Two camera modules sit in closed, aluminium-walled pods on a patrol robot. Each needs a support that sets its height and carries its heat away. Datum: the midpoint between the two fixing screws, on the pod's inner floor.

- The camera's flat foot, 40 mm wide and 74 mm long, lies 12 mm above the floor. It has two M3 threads, 6 mm deep, at ±16 mm lengthwise.
- The pod's floor is 3 mm thick, with countersunk holes on the same two centres. The screws are M3 × 20, from below.
- The flat floor extends 22 mm to one side and 32 mm to the other.
- Heat: up to 6 W. The camera weighs up to 0.29 kg and tilts ±90°.
- Dry, sealed space, with -20 to 50 °C outside.
- 240 a year.

Height and screw centres are given, so the open questions are the material and the contact area. A solid aluminium block carries heat best and is the simplest thing to make: sawn from 30 × 12 mm flat bar and drilled twice.

At 60 mm long it offers 1,800 mm² to both faces. Six watts through 12 mm of aluminium then cost 6 × 0.012/(167 × 0.0018) = 0.24 K. The joints matter more than the metal, so both faces are bedded in thermal paste.

The 30 mm width fits between the floor's edges with 7 mm to spare on the narrow side, and stays within the camera's foot. The 3.4 mm holes run clear through, so each screw clamps floor, block and camera in one stack. It reaches 20 - 3 - 12 = 5 mm into the camera's 6 mm thread and does not bottom.

The part in build123d (millimetres):

```python
"""Camera cradle. x runs across the camera, y along it, z up.
The datum, midway between the screws on the pod's inner floor, is at (44, 0, -42.5)."""

from build123d import *

POD_H = 91
POD_WALL = 3
CAMERA_X, CRADLE, CRADLE_SCREW_Y = 44, (30, 60, 12), 16
CRADLE_TOP = POD_WALL - POD_H / 2 + CRADLE[2]
CLEAR = {2: 2.4, 2.5: 2.9, 3: 3.4, 4: 4.5, 5: 5.5, 6: 6.6}
DOWN = (0, 0, -1)
BASE = (Align.CENTER, Align.CENTER, Align.MIN)
CUT = Mode.SUBTRACT


def pegs(points, way, d, length, mode=Mode.ADD):
    add([Solid.make_cylinder(d / 2, length, Plane(p, z_dir=way)) for p in points], mode=mode)


def holes(points, way, d, depth):
    pegs(points, way, d, depth, CUT)


CRADLE_SCREWS = [(CAMERA_X, j * CRADLE_SCREW_Y) for j in (-1, 1)]

with BuildPart() as cradle:
    with Locations((CAMERA_X, 0, CRADLE_TOP - CRADLE[2])):
        Box(*CRADLE, align=BASE)
    holes([(*p, CRADLE_TOP) for p in CRADLE_SCREWS], DOWN, CLEAR[3], CRADLE[2])

result = cradle.part
```
